This wheel turns a robot's turntable from a pinion of 19 teeth, module 1.5 and 20 mm face, and drives a second such pinion for an angle switch; both stand 85.5 mm from the axis, 4 to 24 mm above the deck, inside a slewing ring of 210 mm bore. Heights from the deck: the turntable lies from 36.5 to 46 mm, with a 70.3 mm centre hole, six 9 mm holes and two 8 mm dowels on a 90 mm circle, and a cable tube of 56 mm has a 59.85 mm head that rests at 26 mm. A rubber grommet round the cables plugs the top 7 mm of the cable hole. Torque reaches 280 Nm, centre distances may be 0.15 mm out, rain lies on the turntable, and 30 are made a year.

The centres fix the teeth: 2×85.5/1.5 − 19 = 95. At 280 Nm the tooth force is 280/0.07125 = 3.9 kN. Over a 20 mm face that bends the root at about 290 MPa, so I use hardened 42CrMo4, turned and hobbed. The teeth are thinned by 0.3 mm, which allows 0.4 mm of centre error.

A 108 mm hub rises from the teeth to the turntable. It takes six M8 threads 15 mm deep and two reamed dowel holes. The dowels centre the gear. Above the hub a 70 mm collar passes through the turntable with 0.15 mm of play all round and stands 4 mm proud, so that water can't run into the cable hole.

The bore is 60 mm down to a shoulder at 26 mm, where the tube's head rests, and 57 mm below it.

CAD program (FreeCAD, mm):

```python
"""Turret gear. Its collar stands above the turntable, and keeps the rain out of the cable hole.

z = 0 is the underside of the teeth, 4 above the deck; the heights among the constants are from the ground.
"""

import FreeCAD as App
import Part
from FreeCAD import Vector
from math import acos, cos, degrees, pi, radians, sin, tan

PLATE_10 = 9.53
PITCH = {3: 0.5, 4: 0.7, 5: 0.8, 6: 1.0, 8: 1.25, 10: 1.5, 12: 1.75, 16: 2.0}
LINK_HOLE = 8.03
DECK_Z = 378
TABLE_Z = 424
TABLE_UNDER = TABLE_Z - PLATE_10
CABLE_HOLE = 60
MODULE, TURRET_BACKLASH = 1.5, 0.3
TURRET_TEETH = 95
PINION_W = 20
TURRET_GEAR_Z = DECK_Z + 4
GEAR_PILOT = 70
GEAR_CIRCLE = 90
GEAR_COLLAR = 4
DRIVE_TUBE_D = 56
DRIVE_TUBE_HEAD = (404, 419)


def polar(radius, angle):
    return Vector(radius * cos(radians(angle)), radius * sin(radians(angle)), 0)


def bolt_circle(d, count, start=0):
    return [polar(d / 2, start + k * 360 / count) for k in range(count)]


def half_section(steps):
    """The face of a turned piece, through corners (diameter, z) or (diameter, z, chamfer)."""
    corners = [Vector(s[0] / 2, 0, s[1]) for s in steps]
    points = []
    for k, (step, here) in enumerate(zip(steps, corners)):
        neighbours = corners[k - 1], corners[(k + 1) % len(corners)]
        points += [here + (n - here).normalize() * step[2] for n in neighbours] if len(step) == 3 else [here]
    return Part.Face(Part.makePolygon(points + points[:1]))


def involute_teeth(count, backlash):
    """A 20 degree spur gear with a tooth on +x."""
    pitch_r, pressure = MODULE * count / 2, radians(20)
    base, root, tip = pitch_r * cos(pressure), pitch_r - 1.25 * MODULE, pitch_r + MODULE

    def half_angle(r):
        roll = acos(base / r)
        return degrees((pi * MODULE / 2 - backlash) / (2 * pitch_r) + tan(pressure) - pressure - tan(roll) + roll)

    edges = []
    for middle in (k * 360 / count for k in range(count)):
        rising = [polar(r, middle - half_angle(r)) for r in (root, (root + tip) / 2, tip)]
        falling = [polar(r, middle + half_angle(r)) for r in (tip, (root + tip) / 2, root)]
        edges.append(Part.Arc(*rising).toShape())
        edges.append(Part.Arc(rising[-1], polar(tip, middle), falling[0]).toShape())
        edges.append(Part.Arc(*falling).toShape())
        edges.append(Part.LineSegment(falling[-1], polar(root, middle + 360 / count - half_angle(root))).toShape())
    return Part.Face(Part.Wire(edges))


def drill(shape, z, spots, d, depth, lead_in=0):
    """Holes that go down from the height z."""
    shape = shape.cut([Part.makeCylinder(d / 2, depth, p + Vector(0, 0, z - depth)) for p in spots])
    if lead_in:
        shape = shape.cut([Part.makeCone(d / 2, d / 2 + lead_in, lead_in, p + Vector(0, 0, z - lead_in)) for p in spots])
    return shape


def tap(shape, z, spots, d, depth):
    """Blind threads, each with its tapping hole three pitches deeper."""
    shape = drill(shape, z, spots, round(d - PITCH[d] + 0.01, 1), depth + 3 * PITCH[d])
    return drill(shape, z, spots, d, depth)


CENTRE = [Vector(0, 0, 0)]
GEAR_DOWELS = bolt_circle(GEAR_CIRCLE, 2, 120)

hub, collar = TABLE_UNDER - TURRET_GEAR_Z, TABLE_Z + GEAR_COLLAR - TURRET_GEAR_Z
teeth = involute_teeth(TURRET_TEETH, TURRET_BACKLASH).extrude(Vector(0, 0, PINION_W))
turned = half_section([(0, PINION_W), (108, PINION_W), (108, hub, 0.5), (GEAR_PILOT, hub), (GEAR_PILOT, collar, 1), (0, collar)])
part = teeth.fuse(turned.revolve(Vector(0, 0, 0), Vector(0, 0, 1), 360)).removeSplitter()
part = drill(part, collar, CENTRE, CABLE_HOLE, TABLE_Z + GEAR_COLLAR - DRIVE_TUBE_HEAD[0], lead_in=1)
part = drill(part, collar, CENTRE, DRIVE_TUBE_D + 1, collar)
part = tap(part, hub, bolt_circle(GEAR_CIRCLE, 6, 30), 8, 15)
part = drill(part, hub, GEAR_DOWELS, LINK_HOLE, 14)

result = part.removeSplitter()
Part.show(result)
```
